A 310 g robot with four driven wheels steers by skidding, so its tyres must pull forward and also slide sideways, on bare floors and thin mats. Design the tyre.

Datum: its inner face, distances outward. The plastic hub has a 30 mm rim from 1.2 to 8 mm, rounded by 1.5 mm at its outer edge, and a 21.5 mm lip that goes on to 9.1 mm. The axle runs 22 mm above the floor.

Inboard, screw heads end 4.1 mm from the datum. Outboard, keep within 12 mm.

A wheel carries up to about 1.3 N at rest. The two wheels of a side share a drive of 25 mN m, which one must take alone when the other lifts. It must go on by hand and stay on without glue. Make it for 8,000 wheels a year.

To go on by hand and hold without glue, the tyre must stretch, so it is moulded in soft TPE. Its seat is 29.2 mm on the 30 mm rim. A bead 0.8 mm high hooks behind the rim, and a 2 mm sidewall closes the front round the hub's lip. The bead is an undercut in the mould, but TPE this soft strips off the core.

The carcass is only 34 mm across, with a wall of 2.4 mm. From there 36 fins reach out to 44 mm, which sets the axle's height. They taper from 2.2 to 0.8 mm, so their tips can bend fore and aft over small edges. They are 5 mm wide and stand on the inner half. That width makes them much stiffer sideways, so in a skidding turn they must slide more than bend.

The outer half is smooth, with a 3.5 mm shoulder and eight low pads. How well the fins grip and slide is to be tested.

The part in build123d (millimetres):

```python
"""Tyre. Soft hollow tyre with a ring of fins; z = 0 is its inner face."""

import math
from build123d import *

WHEEL_D = 44
TYRE_W = 10
CARCASS_D = 34
SHOULDER_R = 3.5
TYRE_MOUTH_D = 21.5
FINS, FIN_W, FIN_ROOT, FIN_TIP = 36, 5, 2.2, 0.8
PADS, PAD_ARC, PAD_H, PAD_W = 8, 24, 0.6, 2
RIM_D, RIM_R, STRETCH = 30, 1.5, 0.8  # the rim under the tyre
BEAD_W, BEAD_H, SIDEWALL = 1.2, 0.8, 2

r, seat, mouth = CARCASS_D / 2, (RIM_D - STRETCH) / 2, (TYRE_MOUTH_D - STRETCH) / 2
with BuildPart() as tyre:
    with BuildSketch(Plane.XZ) as section:
        Polygon((seat - BEAD_H, 0), (r, 0), (r, TYRE_W), (mouth, TYRE_W), (mouth, TYRE_W - SIDEWALL), (seat, TYRE_W - SIDEWALL),
                (seat, BEAD_W), (seat - BEAD_H, BEAD_W), align=None)
        for corner, radius in (((r, TYRE_W), SHOULDER_R), ((mouth, TYRE_W), 1), ((seat, TYRE_W - SIDEWALL), RIM_R)):
            fillet(section.vertices().sort_by_distance(corner)[0], radius)
    revolve(axis=Axis.Z)
    with BuildSketch():
        with PolarLocations(0, FINS):
            Polygon((r - 0.3, -FIN_ROOT / 2), (WHEEL_D / 2, -FIN_TIP / 2), (WHEEL_D / 2, FIN_TIP / 2), (r - 0.3, FIN_ROOT / 2), align=None)
    extrude(amount=FIN_W)
    with BuildSketch():
        Circle(r + PAD_H)
        Circle(r - 1, mode=Mode.SUBTRACT)
        with PolarLocations(0, PADS, start_angle=180 / FINS):
            Polygon((0, 0), *[(WHEEL_D, way * WHEEL_D * math.tan(math.radians(180 / PADS - PAD_ARC / 2))) for way in (-1, 1)], align=None, mode=Mode.SUBTRACT)
    extrude(amount=FIN_W + PAD_W)

result = tyre.part
```
